This is the 300 mm long backbone of a small motorised slide, 1,500 a year, used indoors. Heights are from the flat base it lies on, widths from its centreline. It holds two hardened 6 mm rods along its full length, centred 19.5 mm out and 15.5 up. Rollers of 17 mm diameter run on them, with axes 30 mm out, each pressing with up to about 100 N vertically and 170 N sideways in a jam. The carriage passes 21.5 mm up. At each end a plate is held by two M5 screws, 10 mm out and 7.5 up, which reach 13 mm in and pull with about 1 kN each in a jam. Hammer nuts hold the beam down anywhere along its length: mouth 6.2 mm, lip 1.5, 11 wide behind, 5.5 deep in all. The complete slide may weigh 1.7 kg, so the beam should stay below 0.4 kg.

A constant section with a nut slot along its whole length asks for an extrusion, and 450 m a year repays the die. I use 6063-T6, which extrudes well and gives about 340 g.

The sides stand 21 mm out, 0.5 mm short of the rollers, and the top is at 20 mm, 1.5 under the carriage. Each rod's centre lies 1.5 mm inside the side face, so the seat's mouth is 5.2 mm wide and a 6 mm rod cannot come out. The seats are extruded 0.25 mm open, so that the rods slide in, and the lips are then rolled down.

Two cores of 4.2 mm run through the section at the plate screws' places. That is the tapping size for M5, so the ends need only a tap, 15 mm deep. A hollow between slot and top saves weight and leaves at least 2 mm of wall above and below it.

The part in build123d (millimetres):

```python
"""Beam."""

from build123d import *

BEAM_L, BEAM_W, BEAM_H, BEAM_R = 300, 42, 20, 0.4
STEP_W, CHANNEL_W, STEP_H = 29, 13, 1.5
FOOT_W, FOOT_H, WAIST_W = 38, 3, 30
VOID = [(0, 7.5), (5.5, 7.5), (5.5, 10), (7.5, 12), (12, 12), (12, 15), (0, 15)]  # half of the hollow
SLOT = [(0, 0), (3.1, 0), (3.1, 1.5), (5.5, 1.5), (5.5, 3), (3, 5.5), (0, 5.5)]  # half of the B6 slot for hammer nuts
CORE_D, CORE_PITCH, CORE_Z, CORE_TAP = 4.2, 20, 7.5, 15  # tapped M5
ROD_D = 6
ROD_Y = 19.5
ROD_Z = 15.5
UP = (Align.CENTER, Align.CENTER, Align.MIN)


def beam_section(play=0):
    """With play, the lips of the rod seats stand open, as extruded."""
    ledge = 2 * ROD_Z - BEAM_H
    with BuildSketch() as section:
        Polygon((0, 0), (FOOT_W / 2, 0), (FOOT_W / 2, FOOT_H), (WAIST_W / 2, FOOT_H), (WAIST_W / 2, ledge),
                (BEAM_W / 2, ledge - play / 2), (BEAM_W / 2, BEAM_H + play / 2), (STEP_W / 2, BEAM_H), (STEP_W / 2, BEAM_H - STEP_H),
                (CHANNEL_W / 2, BEAM_H - STEP_H), (CHANNEL_W / 2, BEAM_H - 2 * STEP_H), (0, BEAM_H - 2 * STEP_H), align=None)
        Polygon(*SLOT, align=None, mode=Mode.SUBTRACT)
        Polygon(*VOID, align=None, mode=Mode.SUBTRACT)
        fillet([v for v in section.vertices() if v.X > 1], BEAM_R)
        with Locations((ROD_Y + play / 2, ROD_Z)):
            Circle((ROD_D + play) / 2, mode=Mode.SUBTRACT)
        with Locations((CORE_PITCH / 2, CORE_Z)):
            Circle(CORE_D / 2, mode=Mode.SUBTRACT)
        mirror(about=Plane.YZ)
    return section.sketch


play = 0

section = beam_section(play)
with BuildPart() as beam:
    extrude(Plane.YZ * section, BEAM_L, dir=(1, 0, 0))
    with Locations(Plane.YZ, Plane.YZ.offset(BEAM_L - CORE_TAP)), Locations((0, CORE_Z)), GridLocations(CORE_PITCH, 0, 2, 1):
        Cylinder(5 / 2, CORE_TAP, align=UP, mode=Mode.SUBTRACT)

result = beam.part
```
